A pair of these blades makes and breaks each pole of a 630 A switch, hinged on a 4 mm pin across a 23 mm wide conductor and gripping a fixed contact of the same width. From the pivot, along the blade and square to it, a rotor pushes on its edges with faces 18.2 mm in front and 9.2 mm behind, a second 4 mm pin crosses 39 mm along and 9 mm in front, and a leaf spring presses 190 N midway between the pins; each side has 6.5 mm of room, of which spring and pin heads take 2.1 mm. The blade swings from 20 degrees forward of upright to 20 degrees behind; the fixed contact stands 49 to 57 mm above the pivot, its tip 6.5 mm in front, and when open the blade must leave at least 8 mm of air and look clearly separate from the front. Each carries 315 A; 160,000 a year.

Room beside the conductor allows a blade of 4 mm, so the section has to come from its width. At 27 mm it carries 315 / (4 x (27 - 4.1)) = 3.4 A/mm² beside the pivot hole. The blade is stamped from copper strip. Its smooth rolled faces make the contact and need no milling, only silver plating.

From 20 mm beyond the pivot the rear edge tapers. With a full-width end, the rear corner would stop within about 4 mm of the fixed tip when open; the taper leaves 14 mm. The price is a neck of 13.4 x 4 mm at the second pin, with 5.9 A/mm² over a short length.

The end is cut at 20 degrees, so it lies level when open, 45 mm above the pivot. Seen from the front, that shows a 4 mm gap below the fixed contact.

The grip acts about 52 mm from the pivot, where the spring gives 190 x 20 / 52 = 73 N.

The model, in build123d:

```python
"""Moving contact. Its end lies ahead of the pivot, so that it draws back as it opens: from the front it then stands 4 mm clear of the fixed contact."""

from contextlib import contextmanager
from build123d import *

CUT = Mode.SUBTRACT
DRAFT = 0.6
PIVOT_D = 4
BLADE_T, BLADE_FRONT, BLADE_BACK, HEEL_L, BLADE_TAPER, BLADE_KNEE = 4, -18, 9, 11, 20, 44
BLADE_END = [(50, -6), (55.5, -21)]
CONTACT_PIN_AT = (39, -9)


@contextmanager
def layer(start, end, mode=Mode.ADD, draft=DRAFT, plane=Plane.XY):
    """Sketch at start and extrude to end, narrowing by the draft."""
    with BuildSketch(plane.offset(start), mode=Mode.PRIVATE) as sketch:
        yield sketch
    way = plane.z_dir * (end - start)
    solids = [Solid.extrude(face, way) for face in sketch.sketch.faces()]
    if draft:
        neutral = Plane(plane.offset(start).origin, z_dir=way)
        solids = [s.draft(s.faces().filter_by(plane, reverse=True), neutral, draft) for s in solids]
    add(solids, mode=mode)


def straight(start, end, mode=Mode.ADD, plane=Plane.XY):
    return layer(start, end, mode, 0, plane)


def outline(corners, mode=Mode.ADD):
    """A polygon of (x, y) or (x, y, corner radius)."""
    face = Face(Wire.make_polygon([c[:2] for c in corners]))
    for x, y, r in (c for c in corners if len(c) == 3 and c[2]):
        face = face.fillet_2d(r, [face.vertices().sort_by_distance((x, y, 0))[0]])
    add(face if face.normal_at().Z > 0 else -face, mode=mode)


def discs(d, *places, mode=Mode.ADD):
    with Locations(*(places or [(0, 0)])):
        Circle(d / 2, mode=mode)


with BuildPart() as blade:
    with straight(0, BLADE_T):
        outline([(-HEEL_L, BLADE_FRONT, 14), (-HEEL_L, BLADE_BACK, 3), (BLADE_TAPER, BLADE_BACK, 3), *[(*corner, 1.5) for corner in BLADE_END], (BLADE_KNEE, BLADE_FRONT, 3)])
        discs(PIVOT_D + 0.1, (0, 0), CONTACT_PIN_AT, mode=CUT)

result = blade.part
```
